A belt pulley has to drive the two input gears of a reducer in a robot's wrist, and this pinion joins them. The gears have 48 teeth of module 1, stand 33 mm from the pinion's axis on opposite sides and are 10 mm wide, from 0.5 to 10.5 mm outside the reducer's rear face. A recess in that face, 22 mm across and 4 deep, keeps the pinion's end free. Counted from that face, a 3202 bearing with a 15 mm bore sits at 16 to 32 mm. The pulley follows from 32 to 59, also with a 15 mm bore, a key 5 mm wide and 22 long, and an end recess down to 56.5. Peak torque is 26 N m, and the teeth run in grease. 300 pinions a year.

A 33 mm centre distance with 48 teeth leaves 18 for the pinion. At 26 N m, shared by two gears, each tooth carries 26 / 2 / 0.009 = 1.4 kN over 10 mm, about 470 MPa at its root by the Lewis formula. That calls for a case-hardening steel, 16MnCr5.

Pinion and shaft are one piece, since an 18-tooth gear has no room for a bore and key. The teeth run from 0 to 16 mm, and their end is the shoulder for the bearing. Beyond it the shaft is 15.01 mm. The tooth roots lie on 15.5 mm, so the hob runs out over the shaft without touching it, and no relief groove is needed.

The shaft ends at 56 mm, 0.5 short of the pulley's recess. An M6 screw and washer there draw pulley, bearing and teeth together.

CAD program (FreeCAD, mm):

```python
"""A5 pinion; z runs outward along its axis, and the reducer's rear face lies at z = 100."""

import math
import FreeCAD as App
import Part
from FreeCAD import Vector

UP = Vector(0, 0, 1)
FRONT = Vector(1, 0, 0)
SEAT = 0.01  # a shaft over its nominal size, or a bore under it, where rings and hubs are pressed in place
LEAD = 0.5  # lead-in chamfer
DRILL_POINT = 0.3  # height of a 118 degree point, in diameters


def tapped(end, d, reach, pitch):
    """Tools for a blind tapped hole down from z = end, for a screw that goes reach into it."""
    thread, depth = reach + 2 * pitch, reach + 4 * pitch
    core = d - pitch
    point = core * DRILL_POINT
    return [
        Part.makeCylinder(d / 2, thread + 0.5, Vector(0, 0, end - thread)),
        Part.makeCylinder(core / 2, depth, Vector(0, 0, end - depth)),
        Part.makeCone(0, core / 2, point, Vector(0, 0, end - depth - point)),
    ]


PRESSURE_ANGLE = 20
BACKLASH = 0.06  # of the module, off each gear's teeth


def half_tooth(module, count, r, backlash=BACKLASH):
    """Half the angle that an involute tooth takes at radius r, in radians."""
    base = module * count / 2 * math.cos(math.radians(PRESSURE_ANGLE))
    involute = lambda a: math.tan(a) - a
    return (math.pi / 2 - backlash) / count + involute(math.radians(PRESSURE_ANGLE)) - involute(math.acos(min(base / r, 1)))


def gear_outline(m, n, z):
    """A spur gear with a tooth on its x axis."""
    root, tip = m * (n / 2 - 1.25), m * (n / 2 + 1)
    foot = max(m * n / 2 * math.cos(math.radians(PRESSURE_ANGLE)), root + 0.3 * m)
    point = lambda r, a: Vector(r * math.cos(a), r * math.sin(a), z)
    flank = [(r, half_tooth(m, n, r)) for r in (foot, 0.55 * foot + 0.45 * tip, tip)]
    toe = flank[0][1] + 0.17 * m / root
    edges = []
    for a in (2 * math.pi * k / n for k in range(n)):
        rising = [point(r, a - h) for r, h in flank]
        falling = [point(r, a + h) for r, h in flank[::-1]]
        edges += [
            Part.makeLine(point(root, a - toe), rising[0]),
            Part.Arc(*rising).toShape(),
            Part.makeLine(rising[-1], falling[0]),
            Part.Arc(*falling).toShape(),
            Part.makeLine(falling[-1], point(root, a + toe)),
            Part.makeLine(point(root, a + toe), point(root, a + 2 * math.pi / n - toe)),
        ]
    return Part.Face(Part.Wire(edges))


B3202 = (15, 35, 16)
KEY_WIDTH, KEY_SINK, KEY_LENGTH = 5, 3, 22  # DIN 6885 A


def key_seat(d, z):
    """The keyway of a shaft along z, toward +x."""
    x, r = d / 2 - KEY_SINK, KEY_WIDTH / 2
    low, high = z - KEY_LENGTH / 2 + r, z + KEY_LENGTH / 2 - r
    slot = Part.Wire([
        Part.Arc(Vector(x, -r, low), Vector(x, 0, low - r), Vector(x, r, low)).toShape(),
        Part.makeLine(Vector(x, r, low), Vector(x, r, high)),
        Part.Arc(Vector(x, r, high), Vector(x, 0, high + r), Vector(x, -r, high)).toShape(),
        Part.makeLine(Vector(x, -r, high), Vector(x, -r, low)),
    ])
    return Part.Face(slot).extrude(FRONT * (KEY_SINK + 1))


MODULE, PINION = 1, 18
PULLEY_WIDTH = 25
PULLEY_RECESS = 2.5
SHAFT_D = 15
CARTRIDGE_END = 116
PULLEY_NOSE = 2
PULLEY_FLOOR = CARTRIDGE_END + PULLEY_NOSE + PULLEY_WIDTH - PULLEY_RECESS
FAR_RISE = 16  # how much further out this pulley's belt runs than the wrist's other one
A5_GEAR_FACE = 100
CAP_END = CARTRIDGE_END + FAR_RISE
TEETH_END = CAP_END - B3202[2]
SHAFT_END = PULLEY_FLOOR + FAR_RISE - 0.5

# teeth, chamfered at 45 degrees at both ends
width = TEETH_END - A5_GEAR_FACE
end_radius = MODULE * (PINION + 2) / 2 - LEAD
teeth = gear_outline(MODULE, PINION, A5_GEAR_FACE).extrude(UP * width)
teeth = teeth.common(Part.makeCone(end_radius, end_radius + width, width, Vector(0, 0, A5_GEAR_FACE)))
teeth = teeth.common(Part.makeCone(end_radius + width, end_radius, width, Vector(0, 0, A5_GEAR_FACE)))

# shaft with its lead-in chamfer
r = (SHAFT_D + SEAT) / 2
shaft = Part.makeCylinder(r, SHAFT_END - LEAD - TEETH_END, Vector(0, 0, TEETH_END))
lead_in = Part.makeCone(r, r - LEAD, LEAD, Vector(0, 0, SHAFT_END - LEAD))
pinion = teeth.fuse(shaft).fuse(lead_in).removeSplitter()

# keyway, then the M6 hole in the end
for tool in [key_seat(SHAFT_D, 128 + FAR_RISE), *tapped(SHAFT_END, 6, 10, 1)]:
    pinion = pinion.cut(tool)

result = pinion.removeSplitter()
Part.show(result)
```
